Each year 100,000 toy puppies need this body-side half of the left hind leg. Positions: x from the toy's middle, y aft of the hip axis, z above the floor. The outer half meets it on a plane at x = 57 − 0.13z, with 2.6 mm screws at (y, z) = (4, 66) and (14, 27), each in a spigot 4.5 mm across that stands 1.2 mm into this half, and a 2.35 mm peg at (−11, 17). A 14 mm hub enters from the body along the hip axis at z 82; its six teeth, 1.1 mm high and the first 66.75° up from straight aft, stand on a shoulder at x 45.1 round a 7 mm stud, and a 10 mm spring pushes the leg onto them with up to 48 N. The leg swings 12° each way and, if forced, clicks round at 0.75 N m. A 2 mm axle, 20 mm long, carries an 18 × 8 mm roller at y 4, z 9, x 55.8, whose hub is 13.6 mm long with a 9 mm ratchet on each side; a pawl, from x 60.1 to 62.1, swings on a 2.5 mm pin of the outer half at y 14.5, z 15. The body's flank ends at x 40.4.

The hub sets the hardest load, so I start there. A boss 17 mm across holds the 14 mm barrel in a 14.1 mm bore, and ends in a floor 2.4 mm thick with six notches for the teeth. The spring bears on the floor's other side. Three ribs, about 1.2 mm thick, cross at the boss and spread the 0.75 N m into the flat wall.

That wall lies at x 41.2, which leaves 0.8 mm to the body. The rest is a 1.6 mm ABS shell, moulded sideways from the parting plane.

In the paw, a 2.15 mm bore holds the last 3 mm of the axle, and a boss beside the pawl supports the free end of its pin. The roller's window leaves 0.6 mm beside the tyre, and its ends lean 4° so that cavity and core can shut there. The sole is a rocker of 44 mm radius, 2.4 mm off the floor, so that it stays clear as the leg swings. Both screw heads are sunk in wells on the body side.

The part in build123d (millimetres):

```python
"""Left rear inner shell."""

from functools import cache
from math import acos, atan2, cos, degrees, hypot, pi, radians, sin, sqrt, tan, tanh
from build123d import *

X, Y, Z = Vector(1, 0, 0), Vector(0, 1, 0), Vector(0, 0, 1)
DRAFT, LAND = 0.6, 3  # a seat that grips is straight for this length
SHUT_OFF = 4  # lean of a notch's sides, on which cavity and core shut
THIN_WALL = 1.6
CORNER_R, ROOT_R = 0.8, 0.5  # inside corners between walls, and at the roots of ribs and bosses
SEAM_GAP = 0.3
BOSS_D = 5.5
CLEAR_D = 2.9
WELL_D = 5.6
TUBE_D = 8.4
WELL_FLOOR = 1.6
BIG_STUD_D = 7
PEG_D = 2.5
PEG_BOSS_D = 5
FINE, SLIP, RUN = 0.1, 0.15, 0.2  # play of the hub's barrel in its bore; of the axle, and on each side of the screws' spigots; of the hub's stud
LEG_Y, AXIS_Z, LEG_INNER_X = 38, 82, 41.2  # the pivots lie behind the thighs
FRONT_LEG = dict(
    lean=(59.5, 0.155), roller_y=-27, toes=(6.5,), screws=((-2.5, 66), (-17, 28)), pegs=((-9, 46), (-41, 16)),  # screws and pegs
    bodies=(
        ((-7, 55), (15, 19, 48), (((0, -4, 75), (12, 18), (17.5, 17), (32, 21), 2.25, 1),  # thigh
                                  ((0, -13.5, 31), (12, 14.5), (16.5, 15.5), (31, 42), 2.55, 2.5, (-20, 0, 0)))),  # shin
        ((-28, 13), (16, 23, 16), (((0, -27, 12), (15.5, 16.5), (25.5, 20.5), (15, 18), 2.4, 1),)),  # paw
    ))
REAR_LEG = dict(
    lean=(57, 0.13), roller_y=4, toes=(4.5, 10.5), screws=((4, 66), (14, 27)), pegs=((-11, 17),),
    bodies=(
        ((8, 48), (14, 21, 52), (((0, 3.5, 74.5), (12, 16), 20, (33, 24), 2.3, 1),  # thigh
                                 ((0, 11.5, 27), (10.5, 14), (18.5, 18), (30, 33), 2.5, 6, (6, 0, 0)))),  # hock
        ((1, 13), (15, 23, 17), (((0, 2, 12), (13.5, 15.7), (26, 21), (15, 19.5), 2.3, 1),)),  # paw
    ))
HUB_RIB = (1.1, 21, 52)  # thickness at its top, reach from the pivot, and x of that top before the parting plane cuts it lower
SOLE_Z, SOLE_R = 2.4, 44
TOE_GROOVE, ELBOW_GROOVE = (1.3, 0.4), (0.6, 0.35)  # radius and depth
ELBOW_Z = (54, 52.6, 53.6, 57, 59.3, 58.4, 55.5, 53.5, 53)  # the line round the foreleg, from the front to the back
ROLLER_D = 18
TYRE_WIDE = 8
HUB_HALF = 6.8
AXLE = (2, 20)
ROLLER_WINDOW, ROLLER_WINDOW_Z = (TYRE_WIDE + 1.2, ROLLER_D + 0.6), 6  # 1 mm clear of the tread
RATCHET_R = (3.6, 4.5)
RATCHET_Z = (4.3, 6.3)
PAWL_AT = (10.5, 6)
LEVER = 15
BARREL_D = 14
HUB_SEAT_Z = 45.2
DETENT_HIGH, DETENT_FLOOR, DETENT_GAP = 1, 2.4, 0.1
HUB_DETENT = (6, 6.5, 60)  # teeth, radius and flank: a leg clicks round at 0.75 N m, and its linkage bears 3
LEVER_ANGLE = degrees(acos(LEVER / LEG_Y))  # turn of the hub's first tooth, from aft upward


def polar(r, angle, z=0):
    return Vector(r * cos(radians(angle)), r * sin(radians(angle)), z)


def flipped(point, side):
    return Vector(side * point.X, point.Y, point.Z)


def rod(start, way, d, length):
    return Solid.make_cylinder(d / 2, length, Plane(start, z_dir=way))


def boss(tip, way, d, length):
    """A boss or core pin that is d across at its tip and widens toward its root."""
    return Solid.make_cone(d / 2, d / 2 + length * tan(radians(DRAFT)), length, Plane(tip, z_dir=way))


def turned(profile, plane=Plane.XY):
    """A round body from its (radius, height) points."""
    return plane * Solid.revolve(Face(Wire.make_polygon([(r, 0, z) for r, z in profile])), 360, Axis.Z)


def bore(mouth, way, d, depth, lead=0.3, land=0):
    """A hole with a lead-in. It is straight as deep as its land, and then narrows by the draft."""
    land = min(max(land, lead), depth)
    corners = [(0, 0), (d / 2 + lead, 0), (d / 2, lead), (d / 2, land), (d / 2 - (depth - land) * tan(radians(DRAFT)), depth), (0, depth)]
    return turned(list(dict.fromkeys(corners)), Plane(mouth, z_dir=way))


def block(x, y, z, widens=None):
    """A block between pairs of limits; a rib or pocket widens by the draft toward its root."""
    low, high = Vector(*map(min, (x, y, z))), Vector(*map(max, (x, y, z)))
    if widens is None:
        return Solid.make_box(*(high - low), Plane(low))
    tip = Solid.make_box(*(high - low), Plane(low)).faces().sort_by(Axis((0, 0, 0), widens))[0]
    length, middle = abs((high - low).dot(widens)), tip.center()
    corners = [edge @ 0 for edge in tip.outer_wire().order_edges()]
    flare = length * tan(radians(DRAFT))
    root = [c + widens * length + Vector(*(flare * ((v > 1e-6) - (v < -1e-6)) for v in c - middle)) for c in corners]
    return Solid.make_loft([Wire.make_polygon(corners), Wire.make_polygon(root)], ruled=True)


def inside_corners(room, where):
    """The sharp edges of a shell's hollow, which become the shell's inside corners; where picks among them by their middles."""
    normals, corners = {}, []
    for face in room.faces():
        for edge in face.edges():
            if where(edge @ 0.5):
                normal = face.normal_at(edge @ 0.5)
                if edge in normals and normal.cross(normals[edge]).dot(edge % 0.5) > 0.15:
                    corners.append(edge)
                normals[edge] = normal
    return corners


def about(middle, size):
    return middle - size / 2, middle + size / 2


def face_teeth(count, radii, z, half, narrowing, turn=0):
    """Teeth on a face, from z[0] to z[1]. At its root each spans half degrees to either side, and loses narrowing degrees a millimetre of height."""
    outline = lambda at, span, level: Wire.make_polygon([polar(r, at + s * span, level) for r, s in ((radii[0] / 2, -1), (radii[1] * 1.3, -1), (radii[1] * 1.3, 1), (radii[0] / 2, 1))])
    ring = turned([(radii[0], min(z) - 1), (radii[1], min(z) - 1), (radii[1], max(z) + 1), (radii[0], max(z) + 1)])
    tip = half - narrowing * abs(z[1] - z[0])
    return [Solid.make_loft([outline(at, half, z[0]), outline(at, tip, z[1])], ruled=True) & ring for at in (turn + 360 * k / count for k in range(count))]


def narrowing(flank, radii):
    return degrees(2 / (sum(radii) * tan(radians(flank))))


def detent_teeth(detent, play=0):
    """The teeth of a detent or, with play, its notches; z = 0 is the face of the notched floor."""
    count, radius, flank = detent
    rate = narrowing(flank, (BIG_STUD_D / 2, radius))
    return face_teeth(count, (BIG_STUD_D / 2 - 0.4, radius + play), (-DETENT_GAP, DETENT_HIGH + play), 6 + rate * (DETENT_HIGH + DETENT_GAP) + 2 * play, rate)


def detent_notches(detent):
    return [*detent_teeth(detent, 0.1), rod((0, 0, -1), Z, BIG_STUD_D + RUN, DETENT_FLOOR + 2)]


def merge(a, b, radius):
    return min(a, b) - max(radius - abs(a - b), 0) ** 3 / (6 * radius ** 2)


class Form:
    """A sculpted body, parted on a plane and drawn along one axis (0, 1, 2: x, y, z). Each half is one loft through its sections.
    middle and extent say where the body lies; twin repeats the masses that stand off the middle; flat is a function that pares it;
    crosswise lays the sections the other way."""

    def __init__(self, masses, parting, pull, middle, extent, sections, twin=False, flat=None, crosswise=False):
        self.parting, self.pull, self.middle, self.extent = parting, pull, Vector(middle), extent
        self.sections, self.twin, self.flat, self.crosswise = sections, twin, flat, crosswise
        self.slope = tuple(parting.z_dir / tuple(parting.z_dir)[pull])
        self.level = Vector(self.slope).dot(parting.origin)
        self.masses = []
        for centre, sx, sy, sz, fullness, blend, *turn in masses:
            frame = Plane(Rot(*(turn[0] if turn else (0, 0, 0))))
            sizes = [size if isinstance(size, tuple) else (size, size) for size in (sx, sy, sz)]
            self.masses.append((centre, [(*axis, *size) for axis, size in zip((frame.x_dir, frame.y_dir, frame.z_dir), sizes)], fullness, blend))

    def rise(self, point):
        return sum(a * b for a, b in zip(self.slope, point)) - self.level

    def gap(self, point):
        """How far a point lies outside the skin."""
        p, total = list(point), 1e3
        p[self.pull] = self.rise(point)
        for (cx, cy, cz), axes, n, blend in self.masses:
            near = 1e3
            for x in (p[0], -p[0]) if self.twin and cx else (p[0],):
                reach = steep = 0
                for a, b, c, low, high in axes:
                    u = a * (x - cx) + b * (p[1] - cy) + c * (p[2] - cz)
                    size = low if u < 0 else high
                    u = abs(u) / size + 1e-9
                    reach, steep = reach + u ** n, steep + (u ** (n - 1) / size) ** 2
                near = merge(near, reach * (1 - reach ** (-1 / n)) / sqrt(steep), 2)
            total = merge(total, near, blend)
        if self.flat:
            total = -merge(-total, -self.flat(*point), 6)
        return total + 0.3 * tanh(abs(p[self.pull]) / 10)  # draft beside the parting

    def spot(self, start, way):
        """The point and normal of the skin, out from start."""
        start, way = tuple(start), tuple(way)
        along = lambda t: [s + t * w for s, w in zip(start, way)]
        a, b = 0.01, 2
        gap_a, gap_b = self.gap(along(a)), self.gap(along(b))
        while abs(gap_b) > 1e-4:
            t = b - gap_b * (b - a) / (gap_b - gap_a)
            gap_t = self.gap(along(t))
            a, gap_a = (b, gap_b) if gap_t * gap_b < 0 else (a, gap_a / 2)
            b, gap_b = t, gap_t
        p = along(b)
        return Vector(*p), Vector(*(self.gap([v + 0.01 * (i == k) for i, v in enumerate(p)]) - gap_b for k in range(3))).normalized()

    def ray(self, axis, side, tilt, turn):
        way = [0, 0, 0]
        way[axis], way[axis - 2], way[axis - 1] = side * cos(tilt), sin(tilt) * cos(turn), sin(tilt) * sin(turn)
        way = [w * size for w, size in zip(way, self.extent)]
        way[self.pull] -= sum(s * w for s, w in zip(self.slope, way)) - way[self.pull]
        return self.spot(self.middle, way)

    @cache
    def net(self, axis, side):
        steps = [[2 * k / count - 1 for k in range(count + 1)] for count in self.sections]
        disc = [[(u * sqrt(1 - v * v / 3), v * sqrt(1 - u * u / 3)) for v in steps[1]] for u in steps[0]]
        return [[self.ray(axis, side, radians(108) * hypot(u, v), atan2(v, u)) for u, v in row] for row in (zip(*disc) if self.crosswise else disc)]

    @cache
    def half(self, side, inset=0, start=0, axis=None):
        """The solid on one side (along the axis: 1 or -1), inset from the skin, from start beyond the parting."""
        rows = self.net(self.pull if axis is None else axis, side)
        skin = Shell.make_loft([Wire([Edge.make_spline([p - n * inset for p, n in row], parameters=list(range(len(row))))]) for row in rows]).face()
        normal = (Vector(self.slope).normalized() if axis is None else (X, Y, Z)[axis]) * side
        stock = Plane(self.middle + normal * start, z_dir=normal) * Solid.make_box(300, 300, 100, Plane((-150, -150, 0)))
        return min(stock.split(skin, Keep.ALL), key=lambda part: part.volume)

    @cache
    def rim(self, inset=0, rise=0):
        """The outline on the parting, inset, and shifted along the pull."""
        count = self.sections[0] * 2
        points = [p - n * inset for p, n in (self.ray(self.pull, 1, pi / 2, 2 * pi * k / count) for k in range(count))]
        return Wire([Edge.make_spline([p + (X, Y, Z)[self.pull] * (rise - self.rise(p)) for p in points], periodic=True)])

    def band(self, inset, low, high):
        return Solid.extrude(Face(self.rim(inset, low)), (X, Y, Z)[self.pull] * (high - low))


def leg_x(leg, z):
    """Where the leg's shells meet, at a height."""
    return leg["lean"][0] - leg["lean"][1] * z


for each_leg in (FRONT_LEG, REAR_LEG):
    each_leg["parting"] = Plane((leg_x(each_leg, 0), 0, 0), Y, (1, 0, each_leg["lean"][1]))
    each_leg["forms"] = [Form(masses, each_leg["parting"], 0, (leg_x(each_leg, z), y, z), extent, (20, 52 if len(masses) > 1 else 22)) for (y, z), extent, masses in each_leg["bodies"]]
    each_leg["axle"] = Vector(leg_x(each_leg, ROLLER_D / 2), each_leg["roller_y"], ROLLER_D / 2)
    each_leg["pawl"] = each_leg["axle"] + (0, *PAWL_AT)
FRONT_LEG["pivot_y"], REAR_LEG["pivot_y"] = -LEG_Y, LEG_Y


def below_sole(leg, wall=0):
    """What lies under the sole, a rocker that clears the floor through the leg's swing."""
    centre = Vector(leg["axle"].X, leg["axle"].Y, SOLE_Z + SOLE_R)
    ball = Plane(centre, Z, Y) * Solid.make_sphere(SOLE_R - wall)
    return block(about(centre.X, 50), about(centre.Y, 64), (-15, 18)) - ball


def groove(spots, radius, depth, lifts):
    """A round groove along points of the skin; lifts lets it run out."""
    path = Edge.make_spline([p + n * (radius - depth + lift) for (p, n), lift in zip(spots, lifts)])
    return Solid.sweep(Face(Wire.make_circle(radius, Plane(path @ 0, spots[0][1] - path % 0 * spots[0][1].dot(path % 0), path % 0))), Wire([path]))


def leg_grooves(leg, side):
    limb, paw = leg["forms"]
    grooves = []
    for x in leg["toes"][:2 if side > 0 else 1]:
        ways = [Vector(-leg["lean"][1] * sin(radians(turn)), -cos(radians(turn)), sin(radians(turn))) for turn in range(-28, 63, 10)]
        grooves.append(groove([paw.spot(paw.middle + X * side * x, way * 20) for way in ways], *TOE_GROOVE, [0] * 8 + [0.2, 0.8]))
    if leg is FRONT_LEG:
        turns = [(z, 180 * k / (len(ELBOW_Z) - 1)) for k, z in enumerate(ELBOW_Z)]
        turns = [(ELBOW_Z[0], -10), *turns, (ELBOW_Z[-1], 190)]
        grooves.append(groove([limb.spot((leg_x(leg, z), limb.middle.Y, z), flipped(polar(15, turn - 90), side)) for z, turn in turns], *ELBOW_GROOVE, [0] * len(turns)))
    return grooves


def leg_points(leg, name, beyond=0):
    return [Vector(leg_x(leg, z) - beyond, y, z) for y, z in leg[name]]


SPIGOT_LONG = 1.2


def roller_window(leg, side, growth=0, foot_z=0):
    """A shell's half of the window in the sole; its ends lean, for the mould to shut on them."""
    half_x, half_y = (size / 2 + growth for size in ROLLER_WINDOW)
    ends = ((half_x, half_y), (-2, half_y + (half_x + 2) * tan(radians(SHUT_OFF))))
    corners = [(leg["axle"].X + side * x, leg["axle"].Y + s * y, foot_z) for s in (1, -1) for x, y in ends[::s]]
    return Solid.extrude(Face(Wire.make_polygon(corners)), Z * (ROLLER_WINDOW_Z + growth - foot_z))


def leg_shell(leg, side, room):
    """One half of a left leg round its hollow."""
    with BuildPart() as shell:
        add([form.half(side, 0, SEAM_GAP / 2) for form in leg["forms"]])
        add(below_sole(leg), mode=Mode.SUBTRACT)
        if side < 0:
            add(block((0, LEG_INNER_X), (-60, 60), (0, 110)), mode=Mode.SUBTRACT)
        add(leg_grooves(leg, side), mode=Mode.SUBTRACT)
        add(room, mode=Mode.SUBTRACT)
        add(roller_window(leg, side), mode=Mode.SUBTRACT)
        add(boss(leg["axle"] + X * side * HUB_HALF, -X * side, 2 * RATCHET_R[1] + 1, HUB_HALF), mode=Mode.SUBTRACT)  # the sole clears the ratchet
        add(bore(leg["axle"] + X * side * (HUB_HALF + 0.2), X * side, AXLE[0] + SLIP, AXLE[1] / 2 - HUB_HALF, land=LAND + 1), mode=Mode.SUBTRACT)
    return shell.part


HUB_PLANE = Plane((0, 0, AXIS_Z), (0, cos(radians(LEVER_ANGLE)), sin(radians(LEVER_ANGLE))), X)


def hub_rib():
    """One of three ribs that cross at a leg's hub; its round roots run out into the flat wall."""
    thick, reach, top_x = HUB_RIB
    floor_x = LEG_INNER_X + THIN_WALL - 0.02
    side = [(top_x, thick / 2), (floor_x, thick / 2 + (top_x - floor_x) * tan(radians(DRAFT))), (floor_x, 2), (floor_x - 1, 2)]
    with BuildPart() as rib:
        with BuildSketch() as section:
            Polygon(*side, *[(x, -y) for x, y in side[::-1]], align=None)
            fillet(section.vertices().group_by(Axis.X)[1].sort_by(Axis.Y)[1:3], ROOT_R)
        extrude(amount=reach + 1, both=True)
        add(block((LEG_INNER_X, top_x + 1), about(0, 5), (-reach, reach), -X), mode=Mode.INTERSECT)
    return rib.part


def inner_leg_shell(leg):
    screws, pegs, pawl_seat = leg_points(leg, "screws"), leg_points(leg, "pegs"), leg["pawl"] + X * (RATCHET_Z[0] - 0.2)
    limb, paw = (form.half(-1, THIN_WALL, -1) for form in leg["forms"])
    in_shell = lambda at: at.X < leg_x(leg, at.Z)
    with BuildPart() as paw_room:
        add(paw)
        add(below_sole(leg, THIN_WALL), mode=Mode.SUBTRACT)
        fillet(inside_corners(paw_room, in_shell), CORNER_R)
    with BuildPart() as room:
        add(limb)
        add(block((0, LEG_INNER_X + THIN_WALL), (-60, 60), (0, 110)), mode=Mode.SUBTRACT)
        fillet(inside_corners(room, in_shell), CORNER_R)
        add(below_sole(leg, THIN_WALL), mode=Mode.SUBTRACT)
        add(paw_room.part)
        add([boss(at + X * 2, -X, PEG_BOSS_D, 25) for at in pegs] + [boss(leg["axle"] - X * (HUB_HALF + 0.2), -X, PEG_BOSS_D, 15)], mode=Mode.SUBTRACT)
        fillet(inside_corners(room, lambda at: in_shell(at) and any((at - axis).cross(X).length < PEG_BOSS_D * 0.6 for axis in (*pegs, leg["axle"]))), ROOT_R)
        add([boss(at + X * 2, -X, TUBE_D, 25) for at in screws] + [boss(pawl_seat, -X, PEG_BOSS_D, 25)], mode=Mode.SUBTRACT)
        add([Pos(0, 0, AXIS_Z) * Rot(turn, 0, 0) * hub_rib() for turn in (0, 60, 120)], mode=Mode.SUBTRACT)
    with BuildPart() as shell:
        add(leg_shell(leg, -1, room.part))
        add(boss(pawl_seat, -X, PEG_BOSS_D, 8))
        add(boss((HUB_SEAT_Z + DETENT_FLOOR, 0, AXIS_Z), -X, BARREL_D + 2 * THIN_WALL, HUB_SEAT_Z + DETENT_FLOOR - LEG_INNER_X - 1))
        add(bore((LEG_INNER_X, 0, AXIS_Z), X, BARREL_D + FINE, HUB_SEAT_Z - LEG_INNER_X, 0.4), mode=Mode.SUBTRACT)
        with Locations(HUB_PLANE.offset(HUB_SEAT_Z)):
            add(detent_notches(HUB_DETENT), mode=Mode.SUBTRACT)
        add([rod(at - X * SPIGOT_LONG, X, BOSS_D - 1 + 2 * SLIP, 3) for at in screws], mode=Mode.SUBTRACT)
        add([rod(at, -X, CLEAR_D, 4) for at in screws], mode=Mode.SUBTRACT)
        add([boss(at, -X, WELL_D, 20) for at in leg_points(leg, "screws", SPIGOT_LONG + WELL_FLOOR)], mode=Mode.SUBTRACT)
        add([bore(at + X * 0.2, -X, PEG_D, 7, 0.6) for at in pegs], mode=Mode.SUBTRACT)
        add(bore(pawl_seat, -X, PEG_D + 0.1, 13), mode=Mode.SUBTRACT)
    return shell.part


@cache
def make_left_rear_inner_shell():
    return inner_leg_shell(REAR_LEG)


result = make_left_rear_inner_shell()
```
